This short shaft takes the drive from a bevel gear into the reducer that bends a robot's wrist. Zero is where the bevel pair's axes cross, and distances run along the shaft. The bevel gear has a 29.985 mm bore from 52 to 76 mm and a 1 mm shim behind it. Its mean tooth force acts at about 37 mm and its thrust pushes it toward the reducer. Two ball bearings, 30 x 55 x 9 mm, start at 95 and 178 mm; their outer rings slide. Between them, from 104 to 178 mm, sits the reducer's input gear, also with a 29.985 mm bore. Both gears have keyways for 6 x 4 x 18 mm keys. A cover closes the space at 195 mm, and nothing may stand forward of 52 mm.

Peak torque is 45 N m, reversing, at about 1,600 rpm in grease. 1,000 a year.

Gears and bearings all want 30 mm, so the shaft has two ground journals of 30.011 mm with a 36 mm collar between them, from 77 to 95 mm. The bevel gear's thrust goes through its shim into the collar, and from there into the first bearing. That bearing, the input gear and the second bearing are pressed on from the other end, and a circlip in a groove at 187 mm holds the stack. The shaft runs from 55 to 191 mm, clear of both limits.

The bevel gear overhangs the bearing. About 1,200 N at 62 mm is 75 N m, or 30 MPa in the 29.4 mm section of a grinding relief; torsion adds 9 MPa. Even tripled at the relief's corner, stress is low, and the thickness keeps the teeth in line.

I turn it from tempered 42CrMo4, so it needs no hardening. Each gear has 0.026 mm of press and a key, whose seat is only 2 mm deep.

Each journal has a grinding relief at the collar, 1.5 mm wide and 0.3 mm deep, from 75.5 to 77 and from 95 to 96.5 mm, with a corner radius of 0.2 to 0.3 mm. Without it the wheel would leave a radius there, and the shim, whose 30.1 mm bore has only 0.045 mm of room a side, would ride up on it and shift the bevel gear. The bevel gear's key seat ends at 75 mm, so a relief 2 mm wide would meet it in a knife edge; this one stays 0.5 mm clear. The shim can hang 0.34 mm off centre over its relief, where its edge would ride up on the corner radius. So the shim's bore needs a 0.4 mm chamfer on the side toward the collar, which clears that radius. As the shim is equally thick all round, it then bears flat on the collar wherever it hangs.

The part in build123d (millimetres):

```python
"""Bend input shaft."""

from functools import cache
from typing import NamedTuple
from build123d import *

RIGHT = (1, 0, 0)
BACK = (0, 1, 0)
UP = (0, 0, 1)
PRESS = 0.02
BOND = 0.02  # play of a seat that is slid together with retaining compound
JOURNAL = 0.011  # m5, for small bearings and the keyed gears beside them
SLIP, WIDE_SLIP = 0.04, 0.12  # a spigot is so much under its bore; over 100 across
LEAD = 0.5  # lead-in chamfer


def on(origin, z, x=None):
    """A frame at origin whose z points the given way."""
    return Plane(origin, x_dir=x or (BACK if z[0] else RIGHT), z_dir=z).location


def journal(d):
    return d + (JOURNAL if d < 50 else PRESS)


def spigot(d):
    return d - (SLIP if d <= 100 else WIDE_SLIP)


def steps(z, *lands):
    """The (diameter, z) outline of lands (diameter, length) that follow each other from z."""
    points = []
    for d, length in lands:
        points += [(d, z), (d, z + length)]
        z += length
    return tuple(points)


class Round(NamedTuple):
    """A turned piece: (diameter, z) outlines with z rising, and grooves (root diameter, z, width)."""
    outside: tuple
    inside: tuple = ()
    grooves: tuple = ()


class Key(NamedTuple):
    shaft: float
    width: float
    height: float
    sunk: float
    length: float

    @property
    def top(self):
        return self.shaft / 2 - self.sunk + self.height

    @property
    def seat(self):  # P9
        return self._replace(width=self.width - PRESS)


class Bearing(NamedTuple):
    bore: float
    outside: float
    width: float

    @property
    def seat(self):  # N7
        return self.outside - (PRESS if self.outside < 70 else 1.5 * PRESS)


FOREARM = 1225
KEY_15, KEY_30, KEY_50 = Key(15, 5, 5, 3, 18), Key(30, 6, 4, 2, 18), Key(50, 8, 5, 2.5, 22)
B6703 = Bearing(17, 23, 4)
B6806 = Bearing(30, 42, 7)
B6010 = Bearing(50, 80, 16)
ROLL_SEAL, BEND_SEAL, TWIST_SEAL = Bearing(55, 72, 8), Bearing(32, 42, 7), Bearing(17, 23, 3)  # one at each end of each long shaft
CIRCLIP = {15: (14.3, 1, 1.3), 30: (28.6, 1.5, 1.6), 50: (47, 2, 2.15)}  # DIN 471: groove, thickness, groove's width


def clip_groove(shaft, z):
    return CIRCLIP[shaft][0], z, CIRCLIP[shaft][2]


MIDDLE_BEARING, SNAP_RING, SNAP_GROOVE = 648, Bearing(16.4, 19.9, 1.2), 1.3
SNAP_RINGS = MIDDLE_BEARING - SNAP_GROOVE, MIDDLE_BEARING + B6703.width
ROLL_TUBE = (57.15, 41.27)
ROLL_SHAFT = Round(steps(162, (50 - BOND, 30), (journal(50), B6010.width), (ROLL_SEAL.bore, 16), (ROLL_TUBE[0], 618), (ROLL_SEAL.bore, 16), (journal(50), B6010.width), (spigot(50), 30)),
                   steps(162, (B6806.outside, 32), (ROLL_TUBE[1], 702), (BEND_SEAL.outside, 8)), (clip_groove(50, 164.85),))
BEND_SHAFT = Round(steps(147, (30 - BOND, 28), (journal(30), B6806.width), (BEND_SEAL.bore, 957), (journal(30), 31)), steps(147, (B6703.outside, 1023)), (clip_groove(30, 149.4),))
TWIST_SHAFT = Round(steps(112.5, (journal(15), 33.5), (TWIST_SEAL.bore, 1027), (journal(15), 36.5)), (),
                    (clip_groove(15, 114.7), clip_groove(15, FOREARM - 18.9), *((SNAP_RING.bore, z, SNAP_GROOVE) for z in SNAP_RINGS)))
CROSS_SHAFT = Round(steps(19, (journal(15), 22), (21, 3), (journal(15), 59)), (), (clip_groove(15, 100),))
TWIST_INPUT_SHAFT = Round(steps(19, (journal(15), 22), (21, 3), (journal(15), 67)), (), (clip_groove(15, 108),))
RELIEF_ROOT, RELIEF_WIDTH = journal(30) - 2 * 0.3, 1.5  # grinding reliefs beside the collar, clear of the key's seat; corner radius 0.2 to 0.3
BEND_INPUT_SHAFT = Round(steps(55, (journal(30), 22), (36, 18), (journal(30), 96)), (),
                         ((RELIEF_ROOT, 77 - RELIEF_WIDTH, RELIEF_WIDTH), (RELIEF_ROOT, 95, RELIEF_WIDTH), clip_groove(30, 187)))
KEY_PLACES = {ROLL_SHAFT: (KEY_50, (180, 890)), BEND_SHAFT: (KEY_30, (163, FOREARM - 66)), TWIST_SHAFT: (KEY_15, (135.5, FOREARM - 30)),
              CROSS_SHAFT: (KEY_15, (30, 89.5)), TWIST_INPUT_SHAFT: (KEY_15, (30, 70)), BEND_INPUT_SHAFT: (KEY_30, (66, 130))}


def section(shape):
    """The (radius, z) corners of a turned piece, anticlockwise, its square outer corners chamfered."""
    (_, z0), (_, z1) = shape.outside[0], shape.outside[-1]
    inside = list(shape.inside) or [(0, z0), (0, z1)]
    if inside[-1][1] < z1 - 1e-6:
        inside += [(0, inside[-1][1]), (0, z1)]
    loop = [Vector(d / 2, z) for d, z in (*shape.outside, *reversed(inside))]
    corners = []
    for before, here, after in zip(loop[-1:] + loop, loop, loop[1:] + loop[:1]):
        come, go = here - before, after - here
        if here.X and come.normalized().cross(go.normalized()).Z > 0.999 and min(come.length, go.length) > 2 * LEAD:
            corners += [here - come.normalized() * LEAD, here + go.normalized() * LEAD]
        else:
            corners.append(here)
    return [(round(p.X, 4), round(p.Y, 4)) for p in corners]


@cache
def turned(shape):
    with BuildPart() as piece:
        with BuildSketch(Plane.XZ):
            Polygon(*section(shape), align=None)
            for d, z, width in shape.grooves:
                with Locations((d / 2, z)):
                    Rectangle(10, width, align=Align.MIN, mode=Mode.SUBTRACT)
        revolve(axis=Axis.Z)
    return piece.part


def key_at(key, z):
    """Where a key lies in a shaft along z: on the +x side."""
    return on((key.shaft / 2 - key.sunk, 0, z), RIGHT, UP)


@cache
def make_key(key):
    with BuildPart() as piece:
        with BuildSketch():
            SlotOverall(key.length, key.width)
        extrude(amount=key.height)
    return piece.part


@cache
def make_shaft(shape):
    key, places = KEY_PLACES[shape]
    with BuildPart() as piece:
        add(turned(shape))
        with Locations(*(key_at(key, z) for z in places)):
            add(make_key(key.seat), mode=Mode.SUBTRACT)
    return piece.part


result = make_shaft(BEND_INPUT_SHAFT)
```
